The rear swivel castor of a parcel robot hangs from a bracket that stands over an opening in the floor plate. Heights count from the plate's top face, and positions from the swivel axis. The castor's mounting face lies 48 mm up; its 60 mm square plate has four 6.2 mm holes on 48 x 48 mm, and the castor sweeps a radius of 49 mm. The floor plate has four 5.5 mm holes, 48 mm apart lengthwise and 136 mm across. All screws go in from below, and no tool reaches the upper side, where a battery cradle crosses 58 mm up. The wheel trails 23 mm and brings up to 160 N, in any direction of swivel. The hall is dry, and 200 brackets are needed a year.

The castor needs a bridge with a free space under it, so I fold a hat from 2 mm DC01 sheet, laser-cut and zinc plated. Its walls stand 104 mm apart inside, which leaves 3 mm to the sweeping castor. The feet turn outward to reach the plate's holes.

With the castor turned sideways, the near wall takes 160 x (52 + 23)/104 = 115 N. At the row of castor holes that bends the top with 115 x 28 = 3,200 N mm. The section there is (76 - 2 x 8.7) x 2²/6 = 39 mm³, so the stress is 83 MPa, within what mild steel takes.

No spanner fits above, so the holes are sized for clinch nuts: 8.7 mm for M6 in the top and 6.4 mm for M5 in the feet. The top face lies at 50 mm, which leaves 8 mm under the cradle for nuts and screw tips.

CAD program (build123d, mm):

```python
"""Castor bracket. The origin lies on the swivel axis at the hall's floor, 22 mm below the floor plate's top face (FLOOR)."""

from build123d import *

SIDES = (-1, 1)
CLINCH_HOLE = {4: 5.4, 5: 6.4, 6: 8.7}
WALL = 3
BELLY_Z = 15
SHEET, PLATE = 2, 4
BASE_Z = BELLY_Z + WALL
FLOOR = BASE_Z + PLATE
CASTOR_H = 70
CASTOR_HOLES = 48
CASTOR_ROOM = 51  # radius kept clear
HAT_L, HAT_FOOT, HAT_SCREWS = 76, 78, (48, 136)  # bracket over the rear castor


def both_halves(half):
    """An outline that is symmetric about its second axis."""
    return [(s * a, b) for s in (1, -1) for a, b in half[::s]]


def outline(points, radius):
    """A polygon with round corners; radius may be a list, with 0 for a sharp corner."""
    radii = radius if isinstance(radius, list) else [radius] * len(points)
    face = Face(Wire.make_polygon([(*p, 0) for p in points]))
    for point, r in zip(points, radii):
        if r:
            face = face.fillet_2d(r, [face.vertices().sort_by_distance((*point, 0))[0]])
    return face if face.normal_at().Z > 0 else -face


def grid(x, y, at=(0, 0)):
    return [(at[0] + a * x / 2, at[1] + b * y / 2) for a in SIDES for b in SIDES]


def strip(points, thickness=SHEET, radius=SHEET):
    """The section of bent sheet that lies to the left of a line through the points."""
    line = [Vector(*p) for p in points]
    ways = [(b - a).normalized() for a, b in zip(line, line[1:])]
    lefts = [Vector(-w.Y, w.X) for w in (ways[0], *ways, ways[-1])]
    other = [p + (a + b) * (thickness / (1 + a.dot(b))) for p, a, b in zip(line, lefts, lefts[1:])]
    outer = [a.cross(b).Z > 0 for a, b in zip(ways, ways[1:])]
    radii = [0, *[radius + thickness * o for o in outer], 0, 0, *[radius + thickness * (not o) for o in outer[::-1]], 0]
    return outline([(p.X, p.Y) for p in line + other[::-1]], radii)


with BuildPart() as bracket:
    with BuildSketch(Plane.YZ):
        add(strip(both_halves([(HAT_FOOT, FLOOR), (CASTOR_ROOM + 1, FLOOR), (CASTOR_ROOM + 1, CASTOR_H)])[::-1]))
    extrude(amount=HAT_L / 2, both=True)
    with Locations(*grid(CASTOR_HOLES, CASTOR_HOLES)):
        Hole(CLINCH_HOLE[6] / 2)
    with Locations(*grid(*HAT_SCREWS)):
        Hole(CLINCH_HOLE[5] / 2)

result = bracket.part
```
